Some 1.19 million of these a year build the stator stacks of 5,000 stepper motors. The stack is also the motor's outer wall, within a 110 mm square. All positions are from the axis.

Inside turns a 64 mm rotor with 50 teeth, 1.6 mm wide; the air gap is 0.1 mm. Its sheets, 64.1 mm before grinding, are needed too, 200 a motor. Eight coils sit round it, each 11 mm radially by 6.7 mm thick, on 0.5 mm insulation. They are wound in place by a 3 mm needle that enters from the bore. Four of the slots also hold a 4.6 mm sleeve over a splice, in the middle of the slot's back and on the same insulation.

Four M5 tie screws pass 50 and 32 mm from the centre lines, every quarter turn. M8 screws with 13 mm heads, on an 88.9 mm square, must be reachable from behind. The field alternates at up to 833 Hz, briefly. The stack must hold together before winding and pass earth current from end to end.

One progressive die cuts this sheet from 0.5 mm M400-50A, and the slug from its bore becomes the rotor's sheet. The die therefore cuts the bore at 64.1 mm; the 64.2 mm drawn is reached by honing the finished stack. Thinner steel would lose less at 833 Hz, but that speed is brief and more sheets cost more strokes.

Each of the eight poles is 11 mm wide and has six teeth, 1.6 mm wide like the rotor's. Their pitch is 6.9 degrees, not the rotor's 7.2, so that they don't all line up at once and the detent is softer. The slots run from 36.2 to 48.2 mm, which is the coil's 11 mm plus insulation on both sides. That leaves 6.8 mm of yoke, where half a pole's flux needs 5.5 mm. The slot mouths, over 4 mm wide, pass the needle.

The corners are cut back to clear the M8 heads. The tie screws use four of the eight ears left. The other four have 3 mm dimples, each peg 0.02 mm larger than its pit, which lock the sheets and carry earth.

The part in build123d (millimetres):

```python
"""Stator lamination."""

from math import cos, degrees, radians, sin, tan
from build123d import *

FRAME = 110
HALF = FRAME / 2
SHEET = 0.5
EAR, EAR_R, RELIEF_R = 36.5, 4, 9  # the corner reliefs, which clear the mounting bolts
TIE_X, TIE_Y = 50, 32  # tie screws, repeated every quarter turn
TIE_CLEAR = 5.5
FLUTE_OFF, FLUTE_W, FLUTE_DEPTH, FLUTE_R = 22, 7, 0.7, 10
POLES, POLE_TEETH, POLE_PITCH = 8, 6, 6.9
SECTOR = 360 / POLES
ROTOR_D, AIR_GAP = 64, 0.1
BORE_D = ROTOR_D + 2 * AIR_GAP  # as honed in the stack; the die cuts it 0.1 smaller
TOOTH_W, TOOTH_FLANK, TOOTH_ROOT_R = 1.6, 14, 0.95
POLE_W, YOKE = 11, 48.2  # YOKE: from the axis to the slots' backs
SHOE_TIP, SHOE_ROOT, SLOT_R = 35.2, 36.2, 1
SHOE_ANGLE = (POLE_TEETH - 1) * POLE_PITCH / 2 + degrees(TOOTH_W / BORE_D)
DIMPLE_D, DIMPLE_H, DIMPLE_PRESS = 3, 0.25, 0.02  # half-sheared interlocks, each peg a little larger than its pit
LINER_T = 0.5
SLEEVE_D = 4.6


def polar(radius, angle):
    return radius * cos(radians(angle)), radius * sin(radians(angle))


def turned(corners, angle):
    """Corners (x, y, radius) turned about the axis."""
    c, s = polar(1, angle)
    return [(x * c - y * s, x * s + y * c, r) for x, y, r in corners]


def outline(corners):
    """The face within corners (x, y, radius)."""
    with BuildSketch() as sketch:
        with BuildLine():
            FilletPolyline([c[:2] for c in corners], radius=[c[2] for c in corners], close=True)
        make_face()
    face = sketch.face()
    return face if face.normal_at().Z > 0 else -face


def slope(angle):
    return tan(radians(angle))


def quarters(x, y):
    return [c[:2] for k in range(4) for c in turned([(x, y, 0)], 90 * k)]


TIE_PLACES = quarters(TIE_X, TIE_Y)
FREE_EARS = quarters(TIE_Y, TIE_X)


def frame_corners(fluted=False):
    """The sheet's outline, with two shallow flutes in each side if fluted."""
    flute = [(HALF, -FLUTE_W / 2, 0), (HALF - FLUTE_DEPTH, 0, FLUTE_R), (HALF, FLUTE_W / 2, 0)]
    flutes = [(x, y + off, r) for off in (-FLUTE_OFF, FLUTE_OFF) for x, y, r in flute] if fluted else []
    side = [(HALF, -EAR, EAR_R), *flutes, (HALF, EAR, EAR_R), (EAR, EAR, RELIEF_R)]
    return [c for k in range(4) for c in turned(side, 90 * k)]


def tooth_gap(d, pitch, way, over):
    """The gap between two teeth on the circle d, on +x; way is 1 if it opens inward, -1 if outward. It runs on past the teeth by over."""
    x, y = polar(d / 2, pitch / 2 - degrees(TOOTH_W / d))
    mouth = y + over * slope(TOOTH_FLANK)
    return [(x - way * over, -mouth, 0), (x + way * y / slope(TOOTH_FLANK), 0, TOOTH_ROOT_R), (x - way * over, mouth, 0), (d / 2 - way * over, 0, 0)]


def stator_gaps():
    gap, first = tooth_gap(BORE_D, POLE_PITCH, 1, 0.4), -(POLE_TEETH - 2) / 2
    return [turned(gap, SECTOR * pole + POLE_PITCH * (first + k)) for pole in range(POLES) for k in range(POLE_TEETH - 1)]


def both_flanks(flank):
    """A slot's corners, from those beside the pole on +x to their mirror image beside the next pole."""
    back = (YOKE, YOKE * slope(SECTOR / 2), SLEEVE_D / 2 + LINER_T)
    flank = [*flank, (SHOE_ROOT, POLE_W / 2, SLOT_R), (YOKE, POLE_W / 2, SLOT_R)]
    return [*flank, back, *turned([(x, -y, r) for x, y, r in reversed(flank)], SECTOR)]


def slot_corners():
    return both_flanks([(*polar(BORE_D / 2 - 1, SHOE_ANGLE), 0), (*polar(SHOE_TIP, SHOE_ANGLE), 0)])


def stator_section():
    with BuildSketch() as section:
        add(outline(frame_corners(fluted=True)))
        Circle(BORE_D / 2, mode=Mode.SUBTRACT)
        with PolarLocations(0, POLES):
            add(outline(slot_corners()), mode=Mode.SUBTRACT)
        add([outline(gap) for gap in stator_gaps()], mode=Mode.SUBTRACT)
        with Locations(*TIE_PLACES):
            Circle(TIE_CLEAR / 2, mode=Mode.SUBTRACT)
    return section.sketch


section = stator_section()
dimples = FREE_EARS
first = False

base = (Align.CENTER, Align.CENTER, Align.MIN)
with BuildPart() as sheet:
    extrude(section, SHEET)
    with Locations(*dimples):
        if not first:
            Cylinder(DIMPLE_D / 2, SHEET + DIMPLE_H, align=base)
        Cylinder((DIMPLE_D - DIMPLE_PRESS) / 2, SHEET if first else DIMPLE_H, align=base, mode=Mode.SUBTRACT)

result = sheet.part
```
